We need the lid over a steering servo's gears; the servo also hangs from it in its tray. Millimetres from the centre of the servo's base, z up.

The section below ends at z26.5: outline 40.3x19.9, R1.3, with 1 mm lips within 37.8x17.4. Four 2 mm thread-forming screws rise at (±17.7, ±7.45) to z31.8. The tray lies under z26.5 and needs Ø4.4 holes on 48.6x10, open to the ends by 2.3 slots.

The output shaft, Ø6, leaves at x-10.25 through a 6x10x2.5 bearing starting at z36.1; the spline for its arm starts at z40. Bushes Ø3.54x1.6 start at z35.6, at x0.85 and x10.35.

Clear these wheels: Ø16.9 at x-10.25 to z32.8; Ø15.4 at x0.85, z33.2–35.4; Ø16 at x10.35 to z27.5.

A Ø2 pin turns with the output at radius 5.8, up to z35.8, facing -x at neutral. Stop it 94° each way against 345 N.

Yearly 100,000; straight-pull tools.

One moulding in PA6-GF30, parted at the seam, lets a single core form the gear room and every seat, so their positions come from one piece of steel. The two screw posts at x 17.7 go on up into the hollow under the raised top, and meet its sloping end at z 35.2. If they ended at z 34.6 like the other two, the hollow would run up to 0.34 mm over them, and these ledges would catch the core. Inside the hollow their faces stand 0.1 mm further out, with the same draft, so that a small error in the steel makes no ledge either.

The bearing's seat is 9.97 mm for a press on the 10 mm ring, in a boss with about 1.2 mm of wall. Behind it a relief keeps the inner ring free, and the shaft leaves through a 6.3 mm hole. Two smaller bosses take the bushes.

The stops are two lugs beside the bearing, from z 33.1 up, 0.3 mm above the output wheel. Each has a round bed that fits the pin, because a flat face would meet it on a line. They are cored with 1.6 mm holes to avoid thick sections.

The mounting tabs are 2.5 mm thick and 54.5 mm overall, each with a rib that rises about 2.8 mm at the wall. The screws have 5.3 mm of length in 1.7 mm pilot holes, which are 8 mm deep. The top also carries a shallow groove and a label panel.

The model, in CadQuery:

```python
"""Top cover."""

import math
import cadquery as cq

case_l, case_w, corner_r = 40.7, 20.3, 1.5  # at the lower seam, where it is widest
draft_deg = 0.5
lower_seam, upper_seam, shoulder_z, top_z = 4.5, 26.5, 35.8, 38.3
edge_r = 0.3
wall = 1.2
floor = 1.3
inside_r = 0.4
output_x = -10.25
output_centres = 11.1
end_centres = 9.5
centre_x = output_x + output_centres
end_x = centre_x + end_centres
overtravel = 4
crown_r, crown_draft, crown_corner_r = 9.45, 3, 0.8  # the raised top, round about the output
crown_foot_x, crown_brow_x = 16.7, 14.7  # its sloping end
boss_steps = [(13.6, 39.3), (11.0, 40.0)]  # diameter, height
boss_z = boss_steps[-1][1]
shaft_hole_d = 6.3
groove_x, groove_w, groove_r, groove_depth = 1.4, 1.0, 2.9, 0.35
panel_x0, panel_x1, panel_w, panel_r, panel_depth = 3.1, 13.9, 16.4, 1.0, 0.25
dimple_x, dimple_d, dimple_depth, pip_d = 5.1, 2.4, 0.2, 0.9
tab_span, tab_w, tab_t, tab_r = 54.5, 18.0, 2.5, 0.5
mount_x, mount_y, mount_d, mount_slot = 48.6, 10.0, 4.4, 2.3  # standard servo mounting pattern
rib_w, rib_h = 1.4, 3.0
pin_boss_d, bearing_boss_d = 5.6, 12.4
lug_y, lug_l, lug_core_at, lug_core_d, running_gap = 4.2, 4.5, (3.8, 7.0), 1.6, 0.3  # end stops
screw_x, screw_y = 17.7, 7.45
pilot_d = 1.7
pilot_depth = 8.0
top_post_r = 1.85
post_step = 0.1  # the hollow under the raised top stops so far short of the screw posts
third_wheel_teeth = (0.4, 38, -0.65, 0.04)  # module, count, shift, trim
output_face = 4.8
first_wheel_z = 24.75
output_wheel_z = 28.0
first_pinion_l = 3.2
third_pinion_l = 7.6
spigot_proud, thrust_gap, end_float = 0.1, 0.05, 0.1
edge_break, lead_in = 0.1, 0.3
bush_seat_d = 3.5
bush_l = 1.6
first_pinion_z = first_wheel_z - spigot_proud
third_pinion_z = first_pinion_z + first_pinion_l + thrust_gap
top_bush_z = third_pinion_z + third_pinion_l + end_float
bearing_d = 10.0
bearing_w = 2.5
relief_d = 8.6
relief_h = 0.3
upper_bearing_z = 36.1
cover_seat_d = bearing_d - 0.03
stop_r = 5.8
stop_d = 2.0
pot_play = 0.1


def slope(degrees):
    return math.tan(math.radians(degrees))


def facing_down(z):
    return cq.Plane(origin=(0, 0, z), xDir=(1, 0, 0), normal=(0, 0, -1))


def rounded_rect(length, width, r):
    return cq.Sketch().rect(length, width).vertices().fillet(r)


def case_outline(z):
    """The case's outline at height z."""
    inset = abs(z - lower_seam) * slope(draft_deg)
    return rounded_rect(case_l - 2 * inset, case_w - 2 * inset, corner_r - inset)


def room(z_mouth, z_end, post_r):
    """The inside of the case between two heights, with a screw post left in each corner."""
    inset = wall + abs(z_mouth - lower_seam) * slope(draft_deg)
    height = z_end - z_mouth
    r = post_r + height * slope(draft_deg)
    posts = (
        cq.Workplane("XY", origin=(screw_x + post_r, screw_y + post_r, z_mouth))
        .placeSketch(
            rounded_rect(4 * post_r, 4 * post_r, post_r),
            rounded_rect(2 * (post_r + r), 2 * (post_r + r), r).moved(cq.Location(cq.Vector(0, 0, height))),
        )
        .loft(ruled=True)
        .mirror("XZ", union=True)
        .mirror("YZ", union=True)
    )

    def is_upright(edge):
        centre = edge.Center()
        return (edge.BoundingBox().zlen > floor and
                max(abs(centre.x) - screw_x, abs(centre.y) - screw_y) > post_r / 4)

    return (
        cq.Workplane("XY", origin=(0, 0, z_mouth))
        .rect(case_l - 2 * inset, case_w - 2 * inset)
        .extrude(height, taper=draft_deg)
        .cut(posts)
        .edges()
        .filter(is_upright)
        .fillet(inside_r + edge_break)
    )


def crown(inset, z0, z1):
    """The raised top between two heights, or the hollow that lies so far inside it."""
    r = crown_r - inset - (z0 - shoulder_z) * slope(crown_draft)
    outward = cq.Vector(top_z - shoulder_z, 0, crown_foot_x - crown_brow_x).normalized()
    end_plane = cq.Plane(
        origin=cq.Vector(crown_foot_x, 0, shoulder_z) - outward * inset, xDir=(0, 1, 0), normal=outward
    )
    return (
        cq.Workplane("XY", origin=(output_x, 0, z0))
        .moveTo(0, -r)
        .lineTo(case_l, -r)
        .lineTo(case_l, r)
        .lineTo(0, r)
        .threePointArc((-r, 0), (0, -r))
        .close()
        .extrude(z1 - z0, taper=crown_draft)
        .cut(cq.Workplane(end_plane).rect(2 * case_l, 2 * case_l).extrude(case_l))
        .faces(">X").edges("not |Y").fillet(crown_corner_r)
        .faces(">Z").edges().fillet(edge_r)
    )


def crown_hollow(z0, z1):
    """The hollow under the raised top. The screw posts go on up into it, so that the core draws straight."""
    return crown(wall, z0, z1).intersect(room(upper_seam, top_z, top_post_r + post_step))


def drafted_hole(z_mouth, z_end, d, chamfer_by=0.0, angle=0.0):
    """A cored hole on the z axis, d across at its end, with a lead-in at its mouth."""
    r = d / 2 + (z_end - z_mouth) * slope(angle)
    mouth = [(r + chamfer_by, z_mouth), (r, z_mouth + chamfer_by)] if chamfer_by else [(r, z_mouth)]
    return turned([(0, z_mouth), *mouth, (d / 2, z_end), (0, z_end)])


def turned(profile):
    """A solid of revolution about z from its (radius, z) corners."""
    return cq.Workplane("XZ").polyline(profile).close().revolve(360, (0, 0, 0), (0, 1, 0))


def tip_d(module, count, shift, trim):
    return module * (count + 2 + 2 * shift) - 2 * trim


ceiling_z, crown_ceiling_z = shoulder_z - wall, top_z - floor
tab_z, pin_boss_z = upper_seam + tab_t, top_bush_z + spigot_proud

cover = (
    cq.Workplane("XY", origin=(0, 0, upper_seam))
    .placeSketch(case_outline(upper_seam))
    .extrude(shoulder_z - upper_seam, taper=draft_deg)
    .faces(">Z").edges().fillet(edge_r)
    .union(crown(0, shoulder_z, top_z))
)
for d, z in boss_steps:
    boss = cq.Workplane("XY", origin=(output_x, 0, top_z)).circle(d / 2).extrude(z - top_z, taper=crown_draft)
    cover = cover.union(boss).faces(">Z").edges().fillet(edge_r / 2)

# cross groove, with its arc round the bush at centre_x
groove_inner, groove_outer = groove_r - groove_w / 2, groove_r + groove_w / 2
groove_meet = math.sqrt(groove_outer**2 - (groove_w / 2) ** 2)
groove = (
    cq.Workplane("XY", origin=(groove_x, 0, top_z - groove_depth))
    .moveTo(groove_w / 2, case_w / 2)
    .lineTo(groove_w / 2, groove_inner)
    .lineTo(0, groove_inner)
    .threePointArc((-groove_inner, 0), (0, -groove_inner))
    .lineTo(groove_w / 2, -groove_inner)
    .lineTo(groove_w / 2, -case_w / 2)
    .lineTo(-groove_w / 2, -case_w / 2)
    .lineTo(-groove_w / 2, -groove_meet)
    .threePointArc((-groove_outer, 0), (-groove_w / 2, groove_meet))
    .lineTo(-groove_w / 2, case_w / 2)
    .close()
    .extrude(groove_depth)
)
cover = cover.cut(groove)

# label panel and dimple
panel = (
    cq.Workplane("XY", origin=((panel_x0 + panel_x1) / 2, 0, top_z - panel_depth))
    .placeSketch(rounded_rect(panel_x1 - panel_x0, panel_w, panel_r))
    .extrude(panel_depth)
)
dimple = turned([
    (pip_d / 2, 0),
    (dimple_d / 2, 0),
    (dimple_d / 2 - dimple_depth, -dimple_depth),
    (pip_d / 2, -dimple_depth),
]).translate((dimple_x, 0, top_z - panel_depth))
cover = cover.cut(panel).cut(dimple)

# mounting tabs and their ribs
tabs = (
    cq.Workplane("XY", origin=(0, 0, upper_seam))
    .placeSketch(rounded_rect(tab_span, tab_w, tab_r))
    .extrude(tab_t, taper=draft_deg)
)
root = case_l / 2 - wall / 2
ribs = (
    cq.Workplane("XZ")
    .polyline([
        (-tab_span / 2 + tab_r, tab_z),
        (tab_span / 2 - tab_r, tab_z),
        (root, tab_z + rib_h),
        (-root, tab_z + rib_h),
    ])
    .close()
    .extrude(rib_w / 2, both=True)
)
mount_holes = (
    cq.Workplane("XY", origin=(0, 0, upper_seam))
    .rarray(mount_x, mount_y, 2, 2)
    .circle(mount_d / 2)
    .extrude(tab_t)
)
mount_slots = (
    cq.Workplane("XY", origin=(0, 0, upper_seam))
    .rarray(tab_span, mount_y, 2, 2)
    .rect(tab_span - mount_x, mount_slot)
    .extrude(tab_t)
)
cover = cover.union(tabs).union(ribs).cut(mount_holes).cut(mount_slots)

# gear room, with bosses for the bearing and the bushes
cover = cover.cut(room(upper_seam, ceiling_z, top_post_r)).cut(crown_hollow(ceiling_z, crown_ceiling_z))
bearing_boss = (
    cq.Workplane(facing_down(crown_ceiling_z))
    .pushPoints([(output_x, 0)])
    .circle(bearing_boss_d / 2)
    .extrude(crown_ceiling_z - upper_bearing_z, taper=draft_deg)
)
pin_bosses = (
    cq.Workplane(facing_down(crown_ceiling_z))
    .pushPoints([(centre_x, 0), (end_x, 0)])
    .circle(pin_boss_d / 2)
    .extrude(crown_ceiling_z - pin_boss_z, taper=draft_deg)
)
cover = cover.union(bearing_boss).union(pin_bosses)

# seats and pilot holes
seat_z = upper_bearing_z + bearing_w
for hole in (
    drafted_hole(upper_bearing_z, seat_z, cover_seat_d, lead_in),
    drafted_hole(seat_z, seat_z + relief_h, relief_d),
    drafted_hole(seat_z, boss_z, shaft_hole_d, angle=draft_deg),
):
    cover = cover.cut(hole.translate((output_x, 0, 0)))
bush_seat = drafted_hole(pin_boss_z, top_bush_z + bush_l, bush_seat_d, lead_in / 2)
for x in (centre_x, end_x):
    cover = cover.cut(bush_seat.translate((x, 0, 0)))
pilot = drafted_hole(upper_seam, upper_seam + pilot_depth, pilot_d, lead_in)
for x in (-screw_x, screw_x):
    for y in (-screw_y, screw_y):
        cover = cover.cut(pilot.translate((x, y, 0)))

# two cored lugs with a round bed for the stop pin, clear of the bearing's way and of the wheel at centre_x
lug_z = output_wheel_z + output_face + running_gap
lug_h = crown_ceiling_z - lug_z


def lug_cutter(x, y, r):
    return cq.Workplane("XY", origin=(x, y, 0)).circle(r).extrude(lug_h)


lug = (
    cq.Workplane("XY", origin=(stop_d / 4, lug_y, 0))
    .rect(lug_l, crown_r, centered=False)
    .extrude(lug_h)
    .cut(lug_cutter(0, stop_r, stop_d / 2))
    .rotate((0, 0, 0), (0, 0, 1), -overtravel)
    .intersect(cq.Workplane("XY").rect(case_l, 2 * crown_r - wall).extrude(lug_h))
    .cut(lug_cutter(0, 0, (bearing_d + pot_play) / 2))
    .cut(lug_cutter(*lug_core_at, lug_core_d / 2))
    .cut(lug_cutter(output_centres, 0, tip_d(*third_wheel_teeth) / 2 + running_gap))
    .translate((output_x, 0, lug_z))
)
cover = cover.union(lug).union(lug.mirror("XZ"))

result = cover
```
